- One sheet of the stator stack of a two-phase stepping motor with 200 full steps a turn. The stack is 30 mm high.
- Datum: the shaft axis. The rotor is 33.84 mm across, with 50 teeth about 0.9 mm wide.
- Two end brackets centre on the stack's bore with spigots of 33.97 mm (+0/−0.025). They clamp the stack outside an octagon 54.4 mm across flats.
- Four M3 tie screws pass at (16.5, 26) mm and at each quarter turn from there.
- The body is 60 mm square. Mounting screws at (±25, ±25) mm need 5 mm of free radius, open to the corners.
- Each phase has 104 turns of 0.65 mm wire at 3.8 A, wound in place over insulating liners.
- Holding torque 1.2 N m; magnetic frequency up to 833 Hz.
- 300,000 sheets a year.

At 300,000 sheets a year this is work for a progressive die. I take 0.5 mm M400-50A with bonding varnish; sixty sheets make the 30 mm.

There are eight poles with six teeth each, at the rotor's pitch of 7.2 degrees. Poles 45 degrees apart stand 6.25 pitches apart, so each is a quarter pitch off the next, which is what two interleaved phases need. Each pole takes 26 turns.

The teeth are 0.9 mm wide and 1.1 deep. A pole is 5.5 mm wide. With one phase on, its flux splits two ways and needs 2.75 mm of yoke. With both on, as at the holding torque, the poles run north, north, south, south, and the yoke between unlike poles carries a whole pole's flux: 5.5 mm at the pole's flux density. It has 4.5 at the flats, and 2.85 inside the tie screws' holes with 1.8 more outside them, so it works at up to 1.2 times the pole's density. I reckon roughly 0.2 mWb a pole (0.17 from its 99 ampere-turns, 0.03 from the rotor's magnet), which over 4.5 x 30 mm is 1.5 T. M400-50A still carries that but begins to saturate, so the yoke has nothing to spare and must not be thinned. The slot mouths are 1.8 mm wide, to let the wire in.

The bore is 34 mm, honed to H6 after bonding, because it centres both brackets and leaves only 0.08 mm round the rotor. The tie screws get 3.4 mm holes, since they only clamp. Each corner is cut back 10 mm for the mounting screws.

The model, in FreeCAD:

```python
"""Stator lamination."""

import math
import FreeCAD as App
import Part
from FreeCAD import Vector

FRAME = 60
FLUTE_AT, FLUTE_R, LOBE_R = 20, 5, 1.5  # the corner flutes clear the heads of the mounting screws
SCREW_NEAR, SCREW_FAR = 16.5, 26
M3_CLEAR = 3.4
SHEET = 0.5
POLES, POLE_TEETH, ROTOR_TEETH = 8, 6, 50
BORE_D = 34
TOOTH_W = 0.9
TOOTH_DEEP = 1.1
POLE_W, SHOE_BACK, SHOE_TIP, YOKE_AF = 5.5, 19.4, 19.2, 51
TOOTH_PITCH = 360 / ROTOR_TEETH
ORIGIN, Z_AXIS = Vector(0, 0, 0), Vector(0, 0, 1)


def polar(r, angle):
    return r * math.cos(math.radians(angle)), r * math.sin(math.radians(angle))


def turned(point, angle):
    c, s = polar(1, angle)
    return point[0] * c - point[1] * s, point[0] * s + point[1] * c


def lean(height, degrees):
    return height * math.tan(math.radians(degrees))


QUARTERS = (0, 90, 180, 270)
TIE_HOLES = [turned((SCREW_NEAR, SCREW_FAR), a) for a in QUARTERS]


def upright_edges(shape, reach):
    """The upright edges whose larger distance from the middle, in x or y, is reach."""
    return [
        e for e in shape.Edges
        if abs(e.Length - SHEET) < 1e-4
        and abs(max(abs(e.CenterOfMass.x), abs(e.CenterOfMass.y)) - reach) < 1e-3
    ]


def body():
    """The square body with a flute at each corner."""
    square = Part.makeBox(FRAME, FRAME, SHEET, Vector(-FRAME / 2, -FRAME / 2, 0))
    corner = Part.makeBox(FRAME, FRAME, SHEET, Vector(FLUTE_AT, FLUTE_AT, 0))
    plate = square.cut([corner.rotated(ORIGIN, Z_AXIS, a) for a in QUARTERS])
    plate = plate.makeFillet(FLUTE_R, upright_edges(plate, FLUTE_AT))
    return plate.makeFillet(LOBE_R, upright_edges(plate, FRAME / 2))


def mirrored(points, angle):
    """Points mirrored about the line at that angle, in reverse order."""
    return [turned((x, -y), 2 * angle) for x, y in reversed(points)]


SHOE_ANGLE = (POLE_TEETH - 1) / 2 * TOOTH_PITCH + math.degrees(TOOTH_W / BORE_D)
SLOT_SIDE = [polar(SHOE_TIP, SHOE_ANGLE), (SHOE_BACK, POLE_W / 2), (YOKE_AF / 2, POLE_W / 2)]
SLOT = SLOT_SIDE + [(YOKE_AF / 2, lean(YOKE_AF / 2, 180 / POLES))] + mirrored(SLOT_SIDE, 180 / POLES)
STATOR_GAPS = [360 * p / POLES + (k - (POLE_TEETH - 2) / 2) * TOOTH_PITCH for p in range(POLES) for k in range(POLE_TEETH - 1)]
GAP_W = math.pi * BORE_D / ROTOR_TEETH - TOOTH_W

bore = Part.makeCylinder(BORE_D / 2, SHEET)

mouth = [polar(BORE_D / 2 - 1, SHOE_ANGLE)]
slot_points = [Vector(x, y, 0) for x, y in mouth + SLOT + mirrored(mouth, 180 / POLES)]
slot = Part.Face(Part.makePolygon(slot_points + slot_points[:1])).extrude(Vector(0, 0, SHEET))
slots = [slot.rotated(ORIGIN, Z_AXIS, 360 * p / POLES) for p in range(POLES)]

gap = Part.makeBox(2 * TOOTH_DEEP, GAP_W, SHEET, Vector(BORE_D / 2 - TOOTH_DEEP, -GAP_W / 2, 0))
gaps = [gap.rotated(ORIGIN, Z_AXIS, a) for a in STATOR_GAPS]

tie_holes = [Part.makeCylinder(M3_CLEAR / 2, SHEET, Vector(x, y, 0)) for x, y in TIE_HOLES]

lamination = body().cut([bore] + slots + gaps + tie_holes).removeSplitter()

result = lamination
Part.show(result)
```
